- One sheet of the armature core of a two-pole series motor. Sixty make a core 30 mm high, 18 million sheets a year.
- The core is pressed on an insulating sleeve, nominally 12.71 to 12.73 mm across, which is thin and can't take a heavy fit. The sleeve is skimmed to suit each lot of sheets, 0.01 to 0.03 mm over their bore.
- It turns inside a stator bore of 43 mm, at up to 23,800 rpm.
- It holds 24 coils of 23 turns in 0.4 mm enamelled wire, connected to 24 commutator bars. The wire is wound in from outside, over film 0.2 mm thick, and closed in by wedges.
- The core has to reach the assembly press as one block.
- Its magnetic field goes through about 320 full cycles a second at 19,000 rpm.

Flux reversing at some 320 Hz calls for thin, insulated sheet, so I take 0.5 mm electrical steel M400-50A, bought with its coating. At this volume a carbide progressive die cuts bore, slots, dimples and outline.

An outside diameter of 42 mm leaves a 0.5 mm air gap. Twelve slots take two coils for each slot, which halves the lining and wedging against one slot per bar. Each holds 92 wires, 11.6 mm² of copper in about 34 mm². The slots widen outward, so the teeth between them stay parallel, 3.4 mm wide, and carry flux evenly. Their 2 mm mouths pass the wire easily and leave tooth tips to hold the wedges.

The bore is 12.7 mm, 0.01 to 0.03 under the sleeve. Three dimples, 2 mm across and 0.25 deep, press into the next sheet 0.02 mm tight and hold the core together. They sit in line with teeth, inside the slots. If every sheet had them, though, the pegs would also lock each core to the one before it in the die. So the first sheet of each core has 2 mm holes right through in place of the three dimples: it takes the next sheet's pegs and has none of its own. The die has three extra punches for these holes, which a slide brings into action once per core. The program builds both kinds, first_sheet for this one and result for the other 59.

The model, in FreeCAD:

```python
"""Armature lamination."""

from math import cos, radians, sin, tan

import FreeCAD as App
import Part
from FreeCAD import Vector

LAMINATION = 0.5
ROTOR_R = 21
SLOTS = 12
CORE_BORE = 12.7
SLOT_X, SLOT_R, SLOT_TOP, SLOT_MOUTH = 14.3, 2, 19.3, 2
DIMPLES, DIMPLE_R, DIMPLE_D, DIMPLE_H, DIMPLE_FIT = 3, 9.5, 2, 0.25, 0.02  # each sheet's pegs are pressed into the next one's pits, so the stack leaves the die in one piece


def polar(r, angle):
    return r * cos(radians(angle)), r * sin(radians(angle))


SLOT_SLOPE = 180 / SLOTS


def slot_section(inset, top):
    """A round-bottomed slot between parallel-sided teeth."""
    r = SLOT_R - inset
    dx, dy = polar(r, 90 + SLOT_SLOPE)
    half = dy + (top - SLOT_X - dx) * tan(radians(SLOT_SLOPE))
    start = Vector(SLOT_X + dx, -dy, 0)
    end = Vector(SLOT_X + dx, dy, 0)
    sides = Part.makePolygon([start, Vector(top, -half, 0), Vector(top, half, 0), end])
    bottom = Part.Arc(end, Vector(SLOT_X - r, 0, 0), start).toShape()
    return Part.Face(Part.Wire(sides.Edges + [bottom]))


def rotor_slot(thick):
    mouth = Part.makeBox(4, SLOT_MOUTH, thick, Vector(SLOT_TOP - 1, -SLOT_MOUTH / 2, 0))
    slot = slot_section(0, SLOT_TOP).extrude(Vector(0, 0, thick)).fuse(mouth).removeSplitter()
    corners = [
        e for e in slot.Edges
        if e.BoundBox.ZLength > thick / 2 and abs(e.CenterOfMass.x - SLOT_TOP) < 0.01
    ]
    return slot.makeFillet(0.25, corners)


def slotted_core(r, thick, bore=CORE_BORE):
    core = Part.makeCylinder(r, thick).cut(Part.makeCylinder(bore / 2, thick))
    core = core.rotated(Vector(0, 0, 0), Vector(0, 0, 1), SLOT_SLOPE)  # the rim's seam falls in a slot
    slot = rotor_slot(thick)
    for k in range(SLOTS):
        core = core.cut(slot.rotated(Vector(0, 0, 0), Vector(0, 0, 1), (2 * k + 1) * SLOT_SLOPE))
    return core


def dimples(d, z):
    return [
        Part.makeCylinder(d / 2, DIMPLE_H, Vector(*polar(DIMPLE_R, 90 + k * 360 / DIMPLES), z))
        for k in range(DIMPLES)
    ]


pits = dimples(DIMPLE_D, 0)
pegs = dimples(DIMPLE_D + DIMPLE_FIT, LAMINATION)

sheet = slotted_core(ROTOR_R, LAMINATION)
# 59 of each core; the first in the die has through holes and no pegs, so it doesn't lock to the core before
result = sheet.cut(pits).fuse(pegs)
Part.show(result)
```
